Carrier for the wet cloth under the tail of a cleaning robot. It is taken off by hand after each wash and before cleaning rugs. All sizes in mm, from the robot's centre at floor level; x right, y forward.

- Four drip tubes, 8 in diameter, point down at (±83, -70) and (±28, -134) and end 8 above the floor. Their water must reach the cloth.
- The tank's underside is 16 up between x ±89.5; outside that the body is 10 up.
- The tank's underside has two slots, x 42.6 to 45 on either side, 8.6 long about y -86, with a ledge at 14.5 to catch on. They lie in the floors of two cups, which hang down to 13; above the ledge there is room up to 18.
- The roller's frame ends at y -40. The body's radius is 160.
- The cloth is 3 thick, must press on the floor and peel off for washing.
- If the cloth snags, the wheels pull with up to 28 N.
- 60,000 a year.

For pressure on the floor, the plate's underside lies 2.4 mm up, which is less than the 3 mm cloth. The plate is 250 mm wide, 2.5 mm thick and stiffened by 2 mm ribs, so its top stays 3 mm under the body's low sides.

Drag is the main load, and I keep it off the snap hooks. Four sockets, 3 mm deep, fit round the drip tubes and take the 28 N between them, about 7 N each. They flare upward by 12 degrees, so the plate can be tilted off. Below each socket a 2 mm hole leads the water to the cloth.

Two hooks with 0.6 mm barbs only have to hold the plate up. Windows beneath them let the mould reach the barbs, so no slides are needed.

Three recesses, 1 mm deep, take strips of hook tape, from which the cloth peels off. ABS stands the water and moulds flat enough at this thickness.

CAD program (build123d, mm):

```python
"""Mop plate. Four short, flared sockets take the drag on the tank's drip tubes, and let it tilt off them."""

import math
from build123d import *

WALL = 2.5
DRAFT = 0.6
SHUT_DRAFT = 4  # edges of a window, where the mould's halves shut on each other
DRIPS = [(side * x, y) for x, y in ((83, -70), (28, -134)) for side in (1, -1)]
MOP_R, MOP_HALF, MOP_FRONT = 146, 125, -44
MOP_Z = 2.4
TAPE_T = 1
TAPES, TAPE_SIZE = [(60, -57), (-60, -57), (0, -112)], (90, 20)
MOP_HOOK, MOP_HOOK_W, MOP_BARB, MOP_CATCH_Z = (45, -86), 8, 0.6, 14.5


def rect(x0, x1, y0, y1, corner=0):
    with BuildSketch() as shape:
        with Locations(((x0 + x1) / 2, (y0 + y1) / 2)):
            Rectangle(abs(x1 - x0), abs(y1 - y0))
        if corner:
            fillet(shape.vertices(), corner)
    return shape.sketch


def disc(d, *centres):
    with BuildSketch() as shape:
        with Locations(*(centres or [(0, 0)])):
            Circle(d / 2)
    return shape.sketch


def poly(points, corner=0):
    """A polygon; corner is one radius for all corners, or a radius for each."""
    turn = sum(a[0] * b[1] - a[1] * b[0] for a, b in zip(points, [*points[1:], points[0]]))
    with BuildSketch() as shape:
        Polygon(*(points if turn > 0 else points[::-1]), align=None)
        for point, radius in zip(points, corner if isinstance(corner, list) else [corner] * len(points)):
            if radius:
                fillet(shape.vertices().sort_by_distance((*point, 0))[0], radius)
    return shape.sketch


def merged(*shapes, less=(), within=None):
    with BuildSketch() as shape:
        for one in shapes:
            add(one)
        for one in less:
            add(one, mode=Mode.SUBTRACT)
        if within:
            add(within, mode=Mode.INTERSECT)
    return shape.sketch


def drafted(sketch, start, end, angle=DRAFT, plane=Plane.XY):
    """The sketch, laid at start along the plane's normal and extruded to end, narrowing by the draft."""
    base, solids = plane.offset(start), []
    for face in sketch.faces():
        solid = Solid.extrude(base * face, plane.z_dir * (end - start))
        sides = [side for side in solid.faces() if abs(side.normal_at().dot(plane.z_dir)) < 0.5]
        solids.append(solid.draft(sides, base, math.copysign(1, end - start) * angle) if angle else solid)
    return solids


def boss(sketch, start, end, angle=DRAFT, plane=Plane.XY):
    add(drafted(sketch, start, end, angle, plane))


def pocket(sketch, start, end, angle=DRAFT, plane=Plane.XY):
    add(drafted(sketch, start, end, angle, plane), mode=Mode.SUBTRACT)


def pad(sketch, start, end, plane=Plane.XY):
    extrude(plane.offset(start) * sketch, end - start, dir=plane.z_dir)


def pierce(sketch, start, end, plane=Plane.XY):
    extrude(plane.offset(start) * sketch, end - start, dir=plane.z_dir, mode=Mode.SUBTRACT)


ALONG_X = Plane.YZ  # sketch in y and z
ALONG_Y = Plane.XZ  # sketch in x and z; offsets count rearward
FAR = 200


def hook_section(y, barb, catch, foot):
    """A snap hook that stands against an edge at y; its 45 degree flank lets go under a pull."""
    return poly([(y - 0.1, foot), (y, catch), (y + barb, catch + barb), (y + barb, catch + barb + 0.3), (y - 0.5, catch + 3), (y - 1.25, catch + 3), (y - 1.45, foot)])


def tapered(section, width, foot):
    """A section in y and z, made solid between two sides that lean toward each other; width is taken at the foot."""
    half = lambda z: width / 2 - (z - foot) * math.tan(math.radians(SHUT_DRAFT))
    with BuildPart() as solid:
        pad(section, -width, width, ALONG_X)
        extrude(ALONG_Y * poly([(side * half(z), z) for side, z in ((1, 0), (1, foot + 20), (-1, foot + 20), (-1, 0))]), width, both=True, mode=Mode.INTERSECT)
    return solid.part


def snap_hook(width, barb, catch, foot):
    """It stands against an edge at y = 0."""
    return tapered(hook_section(0, barb, catch, foot), width, foot)


def under_barb(width, barb, catch, foot, back=-0.1):
    """The room through which the mould reaches up to a snap hook's barb."""
    top, front = catch + barb + 0.2, barb + 0.4
    return tapered(poly([(back, 0), (front + top * math.tan(math.radians(SHUT_DRAFT)), 0), (front, top), (back, top)]), width, foot)


DRIP_FOOT, DRIP_D, SOCKET_DEEP, SOCKET_FLARE = 8, 8, 3, 12
PLATE_HOOK, PLATE_HOOKS = (MOP_HOOK_W + 0.8, MOP_BARB, MOP_CATCH_Z, MOP_Z + WALL), [Pos(side * MOP_HOOK[0], MOP_HOOK[1]) * Rot(0, 0, -side * 90) for side in (1, -1)]


def mop_outline(inset=0):
    with BuildSketch() as outline:
        add(merged(rect(inset - MOP_HALF, MOP_HALF - inset, -FAR, MOP_FRONT - inset), within=disc(2 * (MOP_R - inset))))
        fillet(outline.vertices(), 8)
    return outline.sketch


def tape_outline(grow=0):
    return rect(-TAPE_SIZE[0] / 2 - grow, TAPE_SIZE[0] / 2 + grow, -TAPE_SIZE[1] / 2 - grow, TAPE_SIZE[1] / 2 + grow)


top = MOP_Z + WALL
ribs = merged(*(rect(x - 0.6, x + 0.6, -120, MOP_FRONT - 3) for x in (-56, 0, 56)), merged(mop_outline(1), less=[mop_outline(2.2)]))
with BuildPart() as plate:
    pad(mop_outline(), MOP_Z, top)
    pad(ribs, top, top + 2)
    boss(disc(DRIP_D + 3.8, *DRIPS), top, DRIP_FOOT + SOCKET_DEEP)
    pocket(disc(DRIP_D + 0.25, *DRIPS), DRIP_FOOT, DRIP_FOOT + SOCKET_DEEP, -SOCKET_FLARE)
    pocket(disc(7, *DRIPS), DRIP_FOOT, top)
    pierce(disc(2, *DRIPS), MOP_Z, top)
    add([place * under_barb(*PLATE_HOOK) for place in PLATE_HOOKS], mode=Mode.SUBTRACT)
    add([place * snap_hook(*PLATE_HOOK) for place in PLATE_HOOKS])
    pierce(merged(*(Pos(at) * tape_outline(0.5) for at in TAPES)), MOP_Z, MOP_Z + TAPE_T)

result = plate.part
```
